- Small bracket that holds a sheet housing down to a machine's deck; ten per station, 200 a year.
- Datum: the line where the housing wall's inner face meets the deck.
- The deck has an M5 thread 24 mm in from that line. This screw goes in from above, before the housing is fitted.
- The wall is 2 mm sheet with a hole 20 mm above the deck. An M5 × 8 screw goes in from outside once the housing is on, with nobody able to reach behind.
- Load: a knock or pull of 100 N outward at the wall screw.
- Occasional wiping with damp cloths.

The wall screw is driven blind, so its thread has to wait in the bracket. A 6.4 mm hole in the upright leg takes an M5 clinch nut.

That makes the part a simple angle, 30 mm wide, with a 36 mm foot and a 32 mm leg. It is laser cut and folded once from 3 mm DC01. The 100 N pull bends the leg with 100 × 20 = 2000 Nmm; a section 30 × 3 mm has a modulus of 45 mm³, so the stress is 44 MPa, well below yield.

The foot's hole is 5.5 mm, 24 mm from the back. An M5 cap head there stays almost 20 mm from the wall, clear of the wall screw's tip.

Edges are tumbled, since fitters handle many of these, and the part is zinc plated.

The model, in FreeCAD:

```python
"""Cleat."""

import math

import FreeCAD as App
import Part
from FreeCAD import Vector

CLEAR = {3: 3.4, 4: 4.5, 5: 5.5, 6: 6.6, 8: 9}  # clearance holes
CLINCH = {4: (5.4, 7.9), 5: (6.4, 8.7)}  # clinch nuts in sheet: hole, body
CLEAT_T, CLEAT_W, CLEAT_H, CLEAT_FOOT, CLEAT_HOLE_Z, CLEAT_HOLE_X = 3, 30, 32, 36, 20, 24
X, Y, Z = Vector(1, 0, 0), Vector(0, 1, 0), Vector(0, 0, 1)


def angle(t, width, foot, height):
    """An angle whose back stands on x = 0 and whose foot lies on z = 0."""
    def at(x, z):
        return Vector(x, -width / 2, z)

    inner = 2 * t - t * math.sqrt(0.5)
    outer = 2 * t - 2 * t * math.sqrt(0.5)
    profile = Part.Wire([
        Part.makePolygon([at(2 * t, 0), at(foot, 0), at(foot, t), at(2 * t, t)]),
        Part.Arc(at(2 * t, t), at(inner, inner), at(t, 2 * t)).toShape(),
        Part.makePolygon([at(t, 2 * t), at(t, height), at(0, height), at(0, 2 * t)]),
        Part.Arc(at(0, 2 * t), at(outer, outer), at(2 * t, 0)).toShape(),
    ])
    return Part.Face(profile).extrude(Y * width)


cleat = angle(CLEAT_T, CLEAT_W, CLEAT_FOOT, CLEAT_H)
cleat = cleat.cut(Part.makeCylinder(CLEAR[5] / 2, CLEAT_T, Vector(CLEAT_HOLE_X, 0, 0), Z))
cleat = cleat.cut(Part.makeCylinder(CLINCH[5][0] / 2, CLEAT_T, Vector(0, 0, CLEAT_HOLE_Z), X))

result = cleat
Part.show(result)
```
